- Turns a helicopter drone's blade grip about the blade's axis when a control link pushes up or down.
- Datum: mast axis at the origin, x along the blade, y forward, all in the blade's plane.
- Grip: a flat at y = 12.5, from x = 38 to 59.5 and 12.6 mm wide, with M3 threads at x = 46.5 and 53.5.
- Link: 6 mm ball centred at x = 30.9, y = 36.8 (radius 48 at 50°). Its M3 stud points at the mast; its seat is 6 mm from the ball's centre and the thread is 5 mm long.
- The hub's own arm reaches x = 37, with sides at y = ±11.
- Load: 54 N either way at the ball, once a turn at up to 1,100 rpm; the grip swings 14° each way.
- Outdoors, in showers.
- 150 a year.

The ball sits inboard of the screws, so the arm has to reach back past the end of the hub's arm. It does so as a slanting strut between a screwed base and an eye.

It is milled from 7075-T6 as a flat profile 7 mm thick, with the cross holes drilled afterwards. The load alternates every turn, so I keep stress low. The strut is narrowest at the base, about 5.3 mm wide. There 54 N × 20 mm on a section modulus of 43 mm³ gives 25 MPa in bending, and the ball's offset adds some twist. Inside corners have a 3.2 mm radius, which suits the cutter and eases the stress at the root.

The base is 5 mm thick and 17.5 mm long, and stays within the grip's flat. Two M3 screws hold it, because one would let the offset ball twist it round. The eye's face lies at radius 42 mm, where the stud seats, and its thread is 7 mm deep for the 5 mm stud.

The part in FreeCAD (millimetres):

```python
"""Pitch arm. In the blade's plane, with the mast at the origin."""

import FreeCAD as App
import Part
from FreeCAD import Vector

CLEAR = {2.5: 2.9, 3: 3.4, 4: 4.5, 5: 5.5, 6: 6.6}
GRIP_FLAT = 12.5
ARM_SCREW_R = (46.5, 53.5)
LINK_R, LINK_AZ, PITCH_ARM_T, PITCH_ARM_W = 48, 50, 7, 5
STUD_NECK = 6


def drilled(d, depth, place, outward):
    """A through hole down from its place, with 1 mm to spare at both ends."""
    return Part.makeCylinder(d / 2, depth + 2, place - outward * (depth + 1), outward)


face, root = LINK_R - STUD_NECK, GRIP_FLAT + PITCH_ARM_W
turn = App.Rotation(Vector(0, 0, 1), LINK_AZ)
eye = [turn.multVec(Vector(x, y, 0)) for x, y in ((face, -4), (face, 4), (face - 7, 4), (face - 7, -4))]
inside_corner = Vector(ARM_SCREW_R[0] - 4.5, root, 0)

plan = [
    Vector(ARM_SCREW_R[0] - 6.5, GRIP_FLAT, 0),
    Vector(ARM_SCREW_R[1] + 4, GRIP_FLAT, 0),
    Vector(ARM_SCREW_R[1] + 4, root, 0),
    inside_corner,
    *eye,
]
arm = Part.Face(Part.makePolygon(plan + plan[:1]))
arm.translate(Vector(0, 0, -PITCH_ARM_T / 2))
arm = arm.extrude(Vector(0, 0, PITCH_ARM_T))

# The inside corner of the outline, rounded for the cutter.
arm = arm.makeFillet(3.2, [e for e in arm.Edges if (e.CenterOfMass - inside_corner).Length < 0.001])

along_y = Vector(0, 1, 0)
holes = [drilled(CLEAR[3], PITCH_ARM_W, Vector(r, root, 0), along_y) for r in ARM_SCREW_R]
outward = turn.multVec(Vector(1, 0, 0))
holes.append(drilled(3, 7, outward * face, outward))

result = arm.cut(holes)
Part.show(result)
```
